In a model boat's drive, a soft sleeve links the propeller shaft to the motor. This part joins the shaft to that sleeve. Distances run forward from the thrust washer that its aft face bears on.

- Shaft: 2.96 mm diameter, plain and round, ending at 11.7 mm.
- Sleeve: silicone, 5 mm bore, 9 mm outside, lying from 7.5 to 20.5 mm.
- The motor's half of the coupling starts at 15 mm.
- Peak torque is 0.027 N m, in both directions, at 6,000 rpm.
- It also holds the shaft against a few newtons of astern thrust.
- It must come off the shaft for service, with access from above.
- Damp bilge air.
- Quantity: 40,000 a year.

This is a small round part with a cross hole, so it is turned from free-cutting brass, which also stands the damp.

The aft 7 mm is a collar 10 mm across. Its 3.5 mm wall has room for an M3 set screw 3 mm long, which ends below the surface and so can't catch anything as it turns. At the shaft's surface the screw must hold 0.027 / 0.00148 = 18 N.

Ahead of the collar is a spigot 6 mm across and 6 mm long. The 5 mm sleeve stretches by 20% to go over it and grips 5 mm of its length. A 0.5 mm chamfer starts the sleeve. The spigot ends at 13 mm, which leaves 2 mm to the motor's half, so the sleeve can flex there. The 3 mm bore runs right through.

The spigot has a straight knurl of 0.5 mm pitch along its length, with 38 teeth, 6 mm across the crests and 5.5 mm across the roots. On a smooth spigot the sleeve could slip. Peak torque asks 0.027 / 0.003 = 9 N at its surface. Soft silicone, with a modulus of about 2 MPa, presses on it with some 0.17 MPa, or 16 N over the 94 mm² that it grips; at a damp friction of 0.3 that holds only 5 N. On the knurl the sleeve must climb flanks of about 45° before it can slip, and even without friction that takes as much force as presses it on, 16 N. The motor's half carries the same torque through the same sleeve, so its designer is asked for the same knurl.

CAD program (build123d, mm):

```python
"""Shaft hub."""

from build123d import *

BUSH_BORE = 3
HUB_D = 10
HUB_L = 7
SPIGOT_D = 6
SPIGOT_L = 6
KNURL_ROOT = 5.5  # SPIGOT_D is across the crests
KNURL_TEETH = 38  # 0.5 pitch


def rods(spots, z0, z1, d, mode=Mode.ADD):
    with Locations(*[(x, y, (z0 + z1) / 2) for x, y in spots]):
        Cylinder(d / 2, abs(z1 - z0), mode=mode)


def holes(spots, z0, z1, d):
    rods(spots, z0, z1, d, Mode.SUBTRACT)


def serrated(outer, inner, teeth, z0, z1, mode=Mode.ADD):
    """A straight knurl."""
    with BuildSketch(Plane.XY.offset(z0)) as face:
        Polygon(*[Vector((inner if k % 2 else outer) / 2, 0).rotate(Axis.Z, k * 180 / teeth) for k in range(2 * teeth)], align=None)
    extrude(face.sketch, amount=z1 - z0, mode=mode)


def top_edges(piece):
    return piece.faces().sort_by(Axis.Z)[-1].outer_wire().edges()


bore = BUSH_BORE

with BuildPart() as hub:
    rods([(0, 0)], HUB_L, HUB_L + SPIGOT_L, SPIGOT_D + 1)
    chamfer(top_edges(hub), 1)  # leaves 0.5 on the knurl's crests
    serrated(SPIGOT_D, KNURL_ROOT, KNURL_TEETH, HUB_L, HUB_L + SPIGOT_L, Mode.INTERSECT)  # so that the sleeve can't slip
    rods([(0, 0)], 0, HUB_L, HUB_D)
    holes([(0, 0)], 0, HUB_L + SPIGOT_L, bore)
    with Locations(Plane((0, 0, HUB_L / 2), z_dir=(0, 1, 0))):
        Cylinder(1.5, HUB_D, align=(Align.CENTER, Align.CENTER, Align.MIN), mode=Mode.SUBTRACT)

result = hub.part
```
